- One of two free wheels that carry the rear of a small sweeping robot over hard floors, without marking them.
- Datum: the wheel's axis, horizontal, 10 mm above the floor.
- Pin: fixed steel, 2 mm thick and 16 mm long, held at both ends outside the wheel's room.
- Room in the base: 9 mm along the axis at its mouth, 5 mm above the floor, narrowing by 1° a side upwards; 23 mm long and 21.5 mm high from the floor.
- Load: 100 N when a hand leans on the robot right over this wheel, about 1.2 N otherwise.
- Speed: 0.21 m/s. The robot often swings round, which drags the wheel sideways.
- Dust and hair about; no lubrication after assembly.
- Quantity: 400,000 a year.

With the axis 10 mm up, the wheel is 20 mm across. Under the hand the bore sees 100 / (2 × 7.8) = 6.4 MPa; in use it turns at about 200 rpm under only 1.2 N, so a cheap plastic can run straight on the steel pin. I take PP, which slides well enough dry and is kind to floors.

The hub is 8.4 mm long and the tread only 7 mm wide. The hub's ends therefore touch the room's walls first, at a small radius where they brake little. The bore has 0.2 mm of play.

The tread is crowned: its edges lie 0.4 mm lower than the middle, so no sharp corner scrapes over the floor when the robot swings. A 1.5 mm web joins rim and hub, which keeps the walls even and the wheel round.

The mould parts in the middle plane. Its pin gate is sunk 0.25 mm into one hub end, where the scar can't rub.

CAD program (FreeCAD, mm):

```python
"""Idler, drawn lying flat: z is the wheel's axis, which is horizontal in the robot, and the origin is the wheel's middle."""

import math

import FreeCAD as App
import Part
from FreeCAD import Vector

WEB = 1.5
BLEND = 0.7
RUN = 0.2
GATE_WELL_D, GATE_WELL_DEPTH = 1.8, 0.25  # keeps the scar of a pin gate below a thrust face
IDLER_GATE_R = 2
IDLER_D = 20
IDLER_W = 7
IDLER_HUB = 8.4
PIN_D = 2


def gate_well(r, z):
    """A recess for a pin gate, at radius r in a hub's upper end."""
    bottom_r = GATE_WELL_D / 2 - GATE_WELL_DEPTH * math.tan(math.radians(10))
    return Part.makeCone(GATE_WELL_D / 2, bottom_r, GATE_WELL_DEPTH, Vector(r, 0, z), Vector(0, 0, -1))


r, half = IDLER_D / 2, IDLER_W / 2
upper = [(r - 0.4, half), (r - 1.5, half), (r - 1.6, WEB / 2), (2.7, WEB / 2), (2.6, IDLER_HUB / 2),
         ((PIN_D + RUN) / 2 + 0.3, IDLER_HUB / 2), ((PIN_D + RUN) / 2, IDLER_HUB / 2 - 0.3)]
points = [Vector(x, 0, z) for x, z in upper] + [Vector(x, 0, -z) for x, z in reversed(upper)]
tread = [
    Part.Arc(Vector(r - 0.4, 0, -half), Vector(r - 0.13, 0, -half / 2), Vector(r, 0, 0)).toShape(),
    Part.Arc(Vector(r, 0, 0), Vector(r - 0.13, 0, half / 2), Vector(r - 0.4, 0, half)).toShape(),
]
section = Part.Face(Part.Wire(Part.makePolygon(points).Edges + tread))
idler = section.revolve(Vector(0, 0, 0), Vector(0, 0, 1), 360)

# the web's corners with the rim and the hub
corners = [e for e in idler.Edges
           if isinstance(e.Curve, Part.Circle) and abs(abs(e.CenterOfMass.z) - WEB / 2) < 0.01]
idler = idler.makeFillet(BLEND, corners)
idler = idler.cut(gate_well(IDLER_GATE_R, IDLER_HUB / 2))

result = idler
Part.show(result)
```
